A light screen stand on three castors tips backward too easily when someone presses the screen, 1105 mm above the floor, and this ballast must raise the push it bears by at least 2.5 N. It hangs under the front leg, a 40 mm wide profile whose underside is 104 mm above the floor, with a slot for M6 nuts that runs from 19 mm in front of the stand's axis; the front castor sweeps everything beyond 104 mm, and the stand tips, at worst, about a line 67 mm behind the axis. At least 20 mm must stay free above the floor, which is dry but often swept, and 1,000 parts are needed a year.

Room is short, so density counts: steel, sawn from flat bar and painted. The block is 40 mm wide like the leg and 80 mm high, which leaves 24 mm above the floor. It is 125 mm long and hangs from 25 mm behind the axis to 100 mm in front, 4 mm clear of the castor.

Less its holes it weighs 3.0 kg. Its middle is 37.5 + 67 = 104.5 mm in front of the tipping line, so it adds 3.0 x 9.81 x 0.1045 = 3.1 N m, or 2.8 N at the screen.

Both screws must meet the slot, so they stand 35 and 85 mm in front of the axis, off the block's middle. Their counterbores are 60 mm deep and leave 20 mm under the heads, so that M6 screws of 30 mm will do.

CAD program (build123d, mm):

```python
"""Stand weight. The origin is the middle of its top face, 37.5 in front of the stand's axis; +x points to the front, and z = 0 lies against the leg."""

from typing import NamedTuple
from build123d import *

UP = (0, 0, 1)
ON = (Align.CENTER, Align.CENTER, Align.MIN)
UNDER = (Align.CENTER, Align.CENTER, Align.MAX)
PITCH = {2: 0.4, 3: 0.5, 4: 0.7, 5: 0.8, 6: 1.0, 8: 1.25, 12: 1.75}
CLEARANCE = {2: 2.4, 3: 3.4, 4: 4.5, 5: 5.5, 6: 6.6, 8: 9}
COUNTERBORE = {2: 4.4, 3: 6, 4: 8, 5: 9.5, 6: 11, 8: 14}
STAND_WEIGHT = (125, 40, 80)
WEIGHT_SCREW_XS = (-2.5, 47.5)


class Holes(NamedTuple):
    """Like holes: their mouths, the way in, and how they are finished."""
    at: list
    along: tuple
    d: float
    depth: float
    kind: str = "drill"  # drill, tap or ream
    through: bool = True
    counterbore: tuple = (0, 0)
    countersink: float = 0
    fine: float = 0

    pitch = property(lambda h: h.fine or PITCH[h.d])
    drill_d = property(lambda h: round((h.d - h.pitch) * 10 + 0.01) / 10 if h.kind == "tap" else h.d - 0.2 * (h.kind == "ream"))
    drill_depth = property(lambda h: h.depth + (0 if h.through or h.kind == "drill" else 3 * h.pitch if h.kind == "tap" else 1))


def cut_holes(*sets):
    """Cuts the holes from the piece that is being built."""
    for h in sets:
        with Locations(*[Plane(p, z_dir=h.along) for p in h.at]):
            Cylinder(h.d / 2, h.depth, align=ON, mode=Mode.SUBTRACT)
            if h.drill_depth > h.depth:
                Cylinder(h.drill_d / 2, h.drill_depth, align=ON, mode=Mode.SUBTRACT)
            if h.counterbore[0]:
                Cylinder(h.counterbore[0] / 2, h.counterbore[1], align=ON, mode=Mode.SUBTRACT)
            if h.countersink:
                Cone(h.countersink / 2, 0.5, h.countersink / 2 - 0.5, align=ON, mode=Mode.SUBTRACT)


WEIGHT_HOLES = Holes([(x, 0, -STAND_WEIGHT[2]) for x in WEIGHT_SCREW_XS], UP, CLEARANCE[6], STAND_WEIGHT[2], counterbore=(COUNTERBORE[6], STAND_WEIGHT[2] - 20))

with BuildPart() as weight:
    Box(*STAND_WEIGHT, align=UNDER)
    cut_holes(WEIGHT_HOLES)

result = weight.part
```
